Operators in wet gloves open this cap at every refill of a drone's pesticide tank. It screws on a neck that stands 17 mm above the tank, with a 50 mm thread of 2 mm pitch from 6 to 17 mm up and a flange 3 mm high at its foot. A rubber ring, 38 by 51 mm and 2 thick, lies on the neck's end and is squeezed to 1.6. As the pump draws 3.5 L/min, air must get in without spray getting out; a bought duckbill valve does this and fits a 6 mm hole in a 3 mm wall. Order quantity: 400 a year.

At 400 a year the cap is turned from HDPE rod, which resists the spray, then threaded and fluted; no mould is needed.

It is 15 mm deep inside. With the seal at 1.6 mm its rim stays 17 + 1.6 − 15 = 3.6 mm above the tank, 0.6 clear of the neck's flange, so it tightens on the seal and nothing else. The thread takes 12 mm of that depth. The last 3 mm are relieved to 51 mm, for the threading tool's run-out and the seal's edge.

The crown is 3 mm thick, as the valve requires, with the 6 mm hole in its middle.

For gloves the cap is 58 mm across, with twelve flutes 2 mm deep and 14 long. They leave 2 mm of wall beside the thread and 1.5 mm at the relief. That is the thinnest place, and to be tested by hard tightening.

The part in OpenSCAD (millimetres):

```openscad
// Filler cap.

$fn = 96;

LEAD_IN = 0.5;
NECK_THREAD = 50;
CAP_D = 58;
CAP_H = 18;
CAP_DEPTH = 15;
CAP_RELIEF = [51, 3];  // diameter, height
VENT_D = 6;
FLUTES = 12;
FLUTE_D = 10;
FLUTE_DEPTH = 2;
FLUTE_L = 14;
eps = 0.01;

// A cap with its mouth on z = 0, vented from its floor to its crown.
module cap_profile() {
    r = CAP_D / 2;
    thread = NECK_THREAD / 2;
    neck = CAP_RELIEF[0];
    relief = CAP_RELIEF[1];
    polygon([
        [r - 2, CAP_H],
        [r, CAP_H - 2],
        [r, LEAD_IN],
        [r - LEAD_IN, 0],
        [thread + LEAD_IN, 0],
        [thread, LEAD_IN],
        [thread, CAP_DEPTH - relief],
        [neck / 2, CAP_DEPTH - relief],
        [neck / 2, CAP_DEPTH],
        [VENT_D / 2, CAP_DEPTH],
        [VENT_D / 2, CAP_H]
    ]);
}

// Grip flutes, open at the crown; a facet faces the axis to clear the crown's rim.
module flutes() {
    for (k = [0 : FLUTES - 1])
        rotate([0, 0, k * 360 / FLUTES])
            translate([(CAP_D + FLUTE_D) / 2 - FLUTE_DEPTH, 0, CAP_H - FLUTE_L])
                rotate([0, 0, 180 / $fn])
                    cylinder(d = FLUTE_D, h = FLUTE_L + eps);
}

difference() {
    rotate_extrude() cap_profile();
    flutes();
}
```
